A push-in shaft seal unit for an underwater thruster has a brass body with an oil-filled waist, and this part closes the waist from outside and should let a dealer see the state of the oil. The body, measured from its inner end, is 13.9 mm thick up to 7 mm and 10.95 mm from there to its outer end at 18 mm, with the waist between 9 and 14 mm; its inner end stands on the floor of a 14 mm housing bore that opens to 15 mm at its mouth, 7.5 mm up, and the unit must not go in the wrong way round. Outside there is sea at up to 15.3 bar, the housing's tip is 18 mm across, and 900 pieces a year are wanted.

To show the oil, the sleeve is clear: it is turned from acrylic rod and glued to the body. Water that gets past the outer seal clouds the oil, and the waist lies outside the housing, where it can be seen.

The 11 mm bore slides over the body with 0.05 mm to spare, and the 11 mm length covers it from the head to the outer end. The outside is 15.5 mm, wider than the housing's 14 mm bore, so the unit cannot enter backward. The first millimetre is only 13.8 mm across, because it dips into the bore's mouth. The wide part starts 0.5 mm outside the housing and never stops the unit from reaching its floor.

The wall is 2.25 mm. Even with no pressure in the oil, the sea causes only 2 × 1.53 × 15.5² / (15.5² − 11²) = 6.2 MPa, at the bore, where the stress in so thick a wall is highest.

CAD program (build123d, mm):

```python
"""Cartridge sleeve. z runs outward from its inner end, which lies 7 mm from the body's inner end."""

from build123d import *

SEAT_D = 14
CARTRIDGE_L = 18
SPOOL_HEAD_L = 7
SPOOL_D = 11
SLEEVE_D = 15.5  # wider than the seat, so that the cartridge cannot go in backward


def half_section(*corners):
    """The half section of a turned piece, from corners (diameter, z) or (diameter, z, chamfer)."""
    plain = [Vector(c[0] / 2, c[1]) for c in corners]
    points = []
    for k, (corner, here) in enumerate(zip(corners, plain)):
        beside = (plain[k - 1], plain[(k + 1) % len(plain)])
        points += [here + (other - here).normalized() * corner[2] for other in beside] if len(corner) == 3 else [here]
    with BuildSketch(Plane.XZ) as section:
        with BuildLine():
            Polyline(*points, close=True)
        make_face()
    return section.sketch


length = CARTRIDGE_L - SPOOL_HEAD_L
with BuildPart() as sleeve:
    revolve(half_section((SPOOL_D, 0, 0.3), (SEAT_D - 0.2, 0), (SEAT_D - 0.2, 1), (SLEEVE_D, 1), (SLEEVE_D, length, 0.2), (SPOOL_D, length)), Axis.Z)

result = sleeve.part
```
